This chassis carries a small desk robot's drive, batteries and lid. Positions are (x,y) in mm from the drive axle's middle; z is from the chassis underside.

- Gearmotors: 18.8 wide at y ±23, axle z −7.5, tails raised 12°, straps 21 wide; upper M3 bolts at x 18, z 5.3.
- Motor bracket, below: screws (17,0), (24.4,0); tabs rise through x 13.6–27.8, y ±4.6–13.6.
- Caster mount: screws (48,±5.5), (66,±5.5); tongue 7x6x1.2 at (57,0).
- Skid: screws (−34.6,±10.5); tongue 7x6x1.2 at (−36.5,0).
- Battery tray, z 12.6: screws (20.7,0), (42,0); front end rests at (58.5,0).
- Circuit board, z 23.5: screws (−19.8,±26.1), (−0.5,0).
- Ranger: two 16 mm cans, 26 apart, z 19, facing rearward, 10° up.
- Switch: cut-out 19.2x13 at (−15,0).
- Lid, z 33: M3 screws (−34.6,±25.7), (65.5,±22.5) from below; bosses 8 across, 8 deep, each ending in a spigot 7 across, 1 deep.
- Tyres begin at y ±42.
- 50 N on the lid; indoors; one a year.

Nearly everything mounts at its own height, so I print one open box in PETG, standing on its floor, and let the posts grow from it. PETG stands the motors' warmth and bolts.

Walls and floor are 2 mm, but the room for the straps thins the side walls locally to about 1.3 mm. The floor thickens to 4 mm over a strip 28.4 wide (24 between the straps) where the caster hangs, and to 7 mm at the skid's screws, to give them thread. The motors come up through windows 19.3 wide, which widen to 22 for the straps. A 3.6 mm pad on each side wall takes the upper motor bolt.

The windows weaken the middle of the floor, so a rib runs along the centre line from the board's front post to the tray's front screw. The lid's screws go up four tubes with a 7 mm bore and seat on a ledge near the top, so short screws reach the bosses. The rear wall is 4.5 mm thick around the ranger's holes, which have 45° roofs that leave only a short flat to bridge. At its widest the box reaches y ±39.3, clear of the tyres.

CAD program (CadQuery, mm):

```python
"""Chassis box, built up from its underside at z = 0. Constants ending in _Z are heights above the ground, BOX_Z being the underside's."""

import cadquery as cq

TYRE_D = 75
AXLE_Z = TYRE_D / 2
BOX_Z, BOX_H, WALL, FLOOR = 45, 33, 2, 2
REAR_X, NOSE_X, NOSE_Y = -41, 79, 12
RIM = [(REAR_X, 31.7), (-27, 31.7), (-20.5, 35.3), (-13.5, 37.5), (-6.5, 38.8), (3, 39.3), (12, 38.4), (23.5, 36), (33, 34), (63, 33.2), (69.5, 28.3), (NOSE_X, NOSE_Y)]
SOLE = [(REAR_X, 33.3), (-19, 33.6), (-12, 34.6), (-4, 34.6), (5, 34.6), (14, 35), (27, 35.7), (36, 36.2), (71.5, 34.6), (NOSE_X, NOSE_Y)]
KNEE_H, TOE = 4, (71, 37.7)  # the front corner flares out below this height
LID_SCREWS = [(x, side * y) for x, y in ((-34.6, 25.7), (65.5, 22.5)) for side in (-1, 1)]
LID_BOSS_D, LID_BOSS_H, TUBE_D, TUBE_BORE, TUBE_SEAT, SPIGOT_H = 8, 8, 9.2, 7, 3.2, 1
M3_CLEAR, M3_SINK, PILOT, POST_D, LEAD_IN = 3.4, 6.72, 2.3, 6.4, 0.4
MOTOR_Y, MOTOR_TILT = 23, 12
GEARBOX_W = 18.8
STRAP_W = 21
MOTOR_HOLE_X, MOTOR_HOLE_PITCH = 20.3, 17.5
MOTOR_IN, MOTOR_OUT = MOTOR_Y - GEARBOX_W / 2, MOTOR_Y + GEARBOX_W / 2
BOLT_PAD = 3.6  # from the gearbox to the upper bolt's head, through the wall
BAY_X, BAY_END, BAY_W, BAY_H, BAY_LEAN = 26, 55, STRAP_W + 1, 8, 0.3  # room for the strap in the box's floor and wall
BRACKET_X = 13.6
BRACKET_L = 14.2
TAB_T = 9
BRACKET_SCREWS = [(17, 0), (24.4, 0)]
SPINE_W = 2 * (MOTOR_IN - TAB_T) - 0.6  # the box's rib, between the tabs
SKID_X = -40
SKID_FOOT_W = 30
SKID_SCREWS = [(-34.6, -10.5), (-34.6, 10.5)]
SKID_PAD_H = 7
TONGUE_L, TONGUE_W, TONGUE_H = 7, 6, 1.2
CASTER_X = 57
CASTER_PAD = 4
CASTER_PAD_W = 28.4
FLOOR_SCREWS = [(x, y) for x in (-9, 9) for y in (-5.5, 5.5)]
TRAY_Z = 57.6
TRAY_SCREWS, TRAY_REST = [(20.7, 0), (42, 0)], (58.5, 0)  # its front end lies on a third post
RANGER_Z, RANGER_TILT, HORN_D, HORN_L, HORN_PITCH = 64, 10, 16, 12, 26
SWITCH_X, SWITCH_CUT = -15, (19.4, 13.2)  # 19.2 x 13, and 0.2 for a printed floor
CONTROLLER_Z = 68.5
CONTROLLER_HOLES = [(-19.8, -26.1), (-19.8, 26.1), (-0.5, 0)]
MOTOR_PLACE = cq.Location((0, -MOTOR_Y, AXLE_Z), (0, 1, 0), -MOTOR_TILT)
UPPER_BOLT = (MOTOR_PLACE * cq.Location((MOTOR_HOLE_X, 0, MOTOR_HOLE_PITCH / 2))).toTuple()[0]
RANGER_PLACE = cq.Location((REAR_X, 0, RANGER_Z), (0, 1, 0), RANGER_TILT - 90) * cq.Location((0, 0, -HORN_L))


def level(z, way=1):
    """A horizontal workplane at height z, facing up (1) or down (-1)."""
    return cq.Workplane(cq.Plane((0, 0, z), (1, 0, 0), (0, 0, way)))


def slab(x0, x1, y0, y1, z0, z1):
    """A block between two corners."""
    return cq.Workplane("XY", origin=(x0, y0, z0)).box(x1 - x0, y1 - y0, z1 - z0, centered=False)


def inset(side, depth):
    """One side of an outline that is symmetric about x, moved in by depth."""
    path = [cq.Vector(x, y, 0) for x, y in [(side[0][0], 0), *side, (side[-1][0], 0)]]
    inward = [(b - a).normalized().cross(cq.Vector(0, 0, 1)) for a, b in zip(path, path[1:])]
    return [(p + (m + n) * (depth / (1 + m.dot(n)))).toTuple()[:2] for p, m, n in zip(path[1:], inward, inward[1:])]


def hull(depth, floor, top):
    """The faceted body of the box, or with a depth the room inside it."""
    rim = [(x, y, top) for x, y in inset(RIM, depth)]
    sole = [(x, y, floor) for x, y in inset(SOLE, depth)]
    under, facets = list(sole), []
    if not depth:
        x, y, z = sole[-2]
        sole[-2], under[-2] = (x, y, z + KNEE_H), (*TOE, floor)
        facets += [(sole[-3], under[-2], sole[-2]), (under[-2], sole[-1], sole[-2])]
    ladder = [*sole[:8], sole[7], *sole[8:], sole[-1]]
    for i in range(len(rim) - 1):
        facets += [(rim[i], ladder[i], rim[i + 1]), (ladder[i], ladder[i + 1], rim[i + 1])]
    facets = [f for f in facets if f[0] != f[1]]

    def across(points):
        return [(x, -y, z) for x, y, z in reversed(points)]

    ends = [rim, under, [rim[0], sole[0]], [rim[-1], sole[-1]]]
    loops = [*facets, *map(across, facets), *[[*points, *across(points)] for points in ends]]
    faces = [cq.Face.makeFromWires(cq.Wire.makePolygon(points, close=True)) for points in loops]
    return cq.Workplane(obj=cq.Solid.makeSolid(cq.Shell.makeShell(faces)))


tube_top, tray, board = BOX_H - LID_BOSS_H, TRAY_Z - BOX_Z, CONTROLLER_Z - BOX_Z
ranger = cq.Location((0, 0, -BOX_Z)) * RANGER_PLACE
bolt = (UPPER_BOLT[0], UPPER_BOLT[2] - BOX_Z)

box = hull(0, 0, BOX_H).cut(hull(WALL, FLOOR, BOX_H))

# Everything inside and underneath
box = box.union(level(0).pushPoints(LID_SCREWS).circle(TUBE_D / 2).extrude(tube_top))
box = box.union(level(0).pushPoints(CONTROLLER_HOLES).circle(POST_D / 2).extrude(board))
# webs tie the board's rear posts to the walls
web_x, web_y = CONTROLLER_HOLES[1]
webs = [(web_x, side * (web_y + 6.6 / 2)) for side in (-1, 1)]
box = box.union(level(0).pushPoints(webs).rect(1.6, 6.6).extrude(board - 3))

# A spine runs from the board's front post, between the bracket's tabs, to the tray's posts
box = (
    box.union(level(0).pushPoints([TRAY_SCREWS[1], TRAY_REST]).circle(POST_D / 2).extrude(tray))
    .union(slab(CONTROLLER_HOLES[2][0], TRAY_SCREWS[1][0], -1.2, 1.2, 0, tray))
    .union(slab(BRACKET_X, BRACKET_X + BRACKET_L, -SPINE_W / 2, SPINE_W / 2, 0, tray))
)

# The floor is thicker between the motor windows, where the caster hangs
box = box.union(slab(BRACKET_X + BRACKET_L, NOSE_X - 1.5, -CASTER_PAD_W / 2, CASTER_PAD_W / 2, 0, CASTER_PAD))
# recess for the tongue of the caster's spacer
box = box.cut(level(0).center(CASTER_X, 0).rect(TONGUE_L + 0.4, TONGUE_W + 0.4).extrude(TONGUE_H + 0.3))

# The rear wall is thicker where the ranger's two horns are glued in
box = box.union(slab(REAR_X + 1, REAR_X + 4.5, -23, 23, 1, BOX_H))
box = box.cut(
    cq.Workplane(cq.Plane(ranger))
    .pushPoints([(0, side * HORN_PITCH / 2) for side in (-1, 1)])
    .circle(HORN_D / 2 + 0.15)
    .extrude(HORN_L + 4)
)
# the holes' roofs rise at 45 degrees, to print without support
roof_y, roof_z = HORN_PITCH / 2, RANGER_Z - BOX_Z + 4.9
box = box.cut(
    cq.Workplane("YZ", origin=(REAR_X, 0, 0))
    .polyline([
        (roof_y - 6.3, roof_z),
        (roof_y + 6.3, roof_z),
        (roof_y + 6.3 - 3.6, roof_z + 3.6),
        (roof_y - 6.3 + 3.6, roof_z + 3.6),
    ])
    .close()
    .extrude(4.5)
    .mirror("XZ", union=True)
)

# A pad takes the tail skid's screws, and a recess its tongue
box = box.union(slab(REAR_X + 1, SKID_SCREWS[0][0] + POST_D / 2, -SKID_FOOT_W / 2, SKID_FOOT_W / 2, 0, SKID_PAD_H))
box = box.cut(slab(REAR_X, SKID_X + TONGUE_L, -TONGUE_W / 2 - 0.15, TONGUE_W / 2 + 0.15, 0, TONGUE_H + 0.3))

# Motor windows, and slots for the bracket's tabs
windows = [(7, side * MOTOR_Y) for side in (-1, 1)]
slots = [(BRACKET_X + BRACKET_L / 2, side * (MOTOR_IN - TAB_T / 2)) for side in (-1, 1)]
box = box.cut(level(0).pushPoints(windows).rect(42, GEARBOX_W + 0.5).extrude(CASTER_PAD))
box = box.cut(level(0).pushPoints(slots).rect(BRACKET_L + 0.6, TAB_T + 0.6).extrude(CASTER_PAD))

# Each window runs on as a wider bay for the motor's strap; its outer side leans in with the wall
inner, outer = MOTOR_Y - BAY_W / 2, MOTOR_Y + BAY_W / 2
box = box.cut(
    cq.Workplane("YZ", origin=(BAY_X, 0, 0))
    .polyline([(inner, 0), (outer, 0), (outer - BAY_LEAN, BAY_H), (outer - BAY_LEAN - WALL, BAY_H + WALL), (inner, BAY_H + WALL)])
    .close()
    .extrude(BAY_END - BAY_X)
    .mirror("XZ", union=True)
)

# Each gearbox's upper bolt comes through a pad in the wall
box = box.union(
    cq.Workplane("XZ", origin=(0, -MOTOR_OUT, 0))
    .moveTo(bolt[0] - 3.5, 0)
    .lineTo(bolt[0] + 3.5, 0)
    .lineTo(bolt[0] + 3.5, bolt[1])
    .threePointArc((bolt[0], bolt[1] + 3.5), (bolt[0] - 3.5, bolt[1]))
    .close()
    .extrude(BOLT_PAD)
    .mirror("XZ", union=True)
)
box = box.cut(
    cq.Workplane("XZ", origin=(0, -MOTOR_OUT, 0))
    .pushPoints([bolt])
    .circle(M3_CLEAR / 2)
    .extrude(BOLT_PAD)
    .mirror("XZ", union=True)
)
# lead-in for the gearbox
box = box.cut(
    cq.Workplane("YZ", origin=(bolt[0], 0, 0))
    .polyline([(MOTOR_OUT, 0), (MOTOR_OUT + 0.6, 0), (MOTOR_OUT, 1.5)])
    .close()
    .extrude(3.5, both=True)
    .mirror("XZ", union=True)
)

# Lid screws go up the tubes; each tube's top centres a spigot of the lid
seat = tube_top - SPIGOT_H - TUBE_SEAT
box = box.cut(level(0).pushPoints(LID_SCREWS).circle(TUBE_BORE / 2).extrude(seat))
box = box.copyWorkplane(level(seat, -1)).pushPoints(LID_SCREWS).cskHole(M3_CLEAR, M3_SINK, 90, 5)
box = box.cut(level(tube_top).pushPoints(LID_SCREWS).circle(LID_BOSS_D / 2 + 0.3).extrude(LID_BOSS_H))
for x, y in LID_SCREWS:
    spigot = cq.Solid.makeCone(3.4, 3.8, SPIGOT_H, cq.Vector(x, y, tube_top - SPIGOT_H), cq.Vector(0, 0, 1))
    box = box.cut(cq.Workplane(obj=spigot))

box = box.cut(level(0).pushPoints([(CASTER_X + x, y) for x, y in FLOOR_SCREWS]).circle(M3_CLEAR / 2).extrude(CASTER_PAD))
pilot_sink = PILOT + 2 * LEAD_IN
box = box.copyWorkplane(level(board)).pushPoints(CONTROLLER_HOLES).cskHole(PILOT, pilot_sink, 90, 9)
box = box.copyWorkplane(level(tray)).pushPoints(TRAY_SCREWS).cskHole(PILOT, pilot_sink, 90, tray - FLOOR)
box = box.copyWorkplane(level(0, -1)).pushPoints(BRACKET_SCREWS + SKID_SCREWS).cskHole(PILOT, pilot_sink, 90, 7.2)

# Panel cut-out of a KCD1 rocker switch
box = box.cut(level(0).center(SWITCH_X, 0).rect(*SWITCH_CUT).extrude(FLOOR))

result = box
```
